- Supports the free end of an egg plotter's frame on the table and keeps its two rods parallel.
- Rods: 6 mm h9 aluminium, level, 20 mm apart, axes 11.5 mm above the table. Datum: the rods' ends.
- It may cover up to 22 mm of each rod; a tailstock slides on the rest.
- It must push on and pull off by hand, without tools, so that the tailstock can be removed.
- Two self-adhesive pads, 15 x 15 x 1 mm, lie between it and the table. It should stand at least 50 mm wide.
- A knob turns above it, down to 42 mm over the table.
- Load: up to 5 N of the machine's weight.
- Indoors, 15 to 30 °C.
- 100 a year.

The rods have to hold by friction yet come off by hand, so each gets a slit socket. The bore is reamed to 5.93 mm and opens by up to 0.07 mm on the rod. It grips over 15 mm; the last 4 mm, near the stiff closed end, are relieved to 6.4 mm so that they don't bind. The 0.8 mm slits face down, out of sight.

The sleeves are 13.5 mm across, which leaves walls of 3.8 mm, and a web 4 mm high ties them together. Legs spread to 60 mm, with a flat toe of 15 x 15 mm over each pad.

The foot is printed in PETG on the sockets' closed ends, with supports under the toes. The layers then run round the bores, and the springing sockets bend along them instead of pulling them apart. The top stands 18.3 mm above the table, well under the knob.

The part in CadQuery (millimetres):

```python
"""Long foot. Origin on the floor, in the sockets' mouths; the rods come from -X."""

import cadquery as cq

ROD_PITCH = 20
LONG_Z = 11.5
ROD_BORE = 5.93  # reamed; a slit socket springs open by 0.03 to 0.07 on the drawn rod (h9), and pulls off again by hand
RELIEF_D, RELIEF_L = 6.4, 4  # a socket's stiff, closed end stands clear of the rod
SLEEVE_D = 13.5
SOCKET_L, SOCKET_DEPTH = 21, 19
SLIT = 0.8
LEAD_IN = 0.5
EDGE = 0.5
TOE_OUT, TOE_IN, TOE_H = 30, 15, 4.2
PAD_T = 1
TOE = [(TOE_IN, TOE_H), (TOE_IN, PAD_T), (TOE_OUT, PAD_T), (TOE_OUT, TOE_H)]
LOW_LEG = [(ROD_PITCH / 2, LONG_Z), (ROD_PITCH / 2, 5), *TOE, (TOE_IN, LONG_Z)]
LONG_FOOT_W = 15
WEB_H = 4
SIDES = (-1, 1)


def rod_socket(mouth, depth):
    """The cutter for a blind socket along +X that springs on its rod, with its slit downward."""
    r, grip = ROD_BORE / 2, depth - RELIEF_L
    bore = (
        cq.Workplane("XY", origin=mouth)
        .polyline([(0, 0), (0, r + LEAD_IN), (LEAD_IN, r), (grip, r), (grip + LEAD_IN, RELIEF_D / 2), (depth, RELIEF_D / 2), (depth, 0)])
        .close()
        .revolve(360, (0, 0), (1, 0))
    )
    slit = (
        cq.Workplane("XY", origin=mouth)
        .box(depth - RELIEF_L / 2, SLIT, SLEEVE_D, centered=(False, True, False))
        .translate((0, 0, -SLEEVE_D))
    )
    return bore.union(slit)


sleeve = (
    cq.Workplane("YZ")
    .center(ROD_PITCH / 2, LONG_Z)
    .circle(SLEEVE_D / 2)
    .extrude(SOCKET_L)
    .edges("%CIRCLE")
    .chamfer(EDGE)
)
low_leg = (
    cq.Workplane("YZ")
    .workplane(offset=SOCKET_L / 2)
    .polyline(LOW_LEG)
    .close()
    .extrude(LONG_FOOT_W / 2, both=True)
    .faces(">Y")
    .edges(">Z")  # the upper edge of the toe's tip
    .chamfer(EDGE)
)
web = cq.Workplane("XY").box(LONG_FOOT_W, ROD_PITCH, WEB_H).translate((SOCKET_L / 2, 0, LONG_Z + 1))

half = sleeve.union(low_leg)
foot = web.union(half).union(half.mirror("XZ"))
for side in SIDES:  # slit from below
    foot = foot.cut(rod_socket((0, side * ROD_PITCH / 2, LONG_Z), SOCKET_DEPTH))

result = foot
```
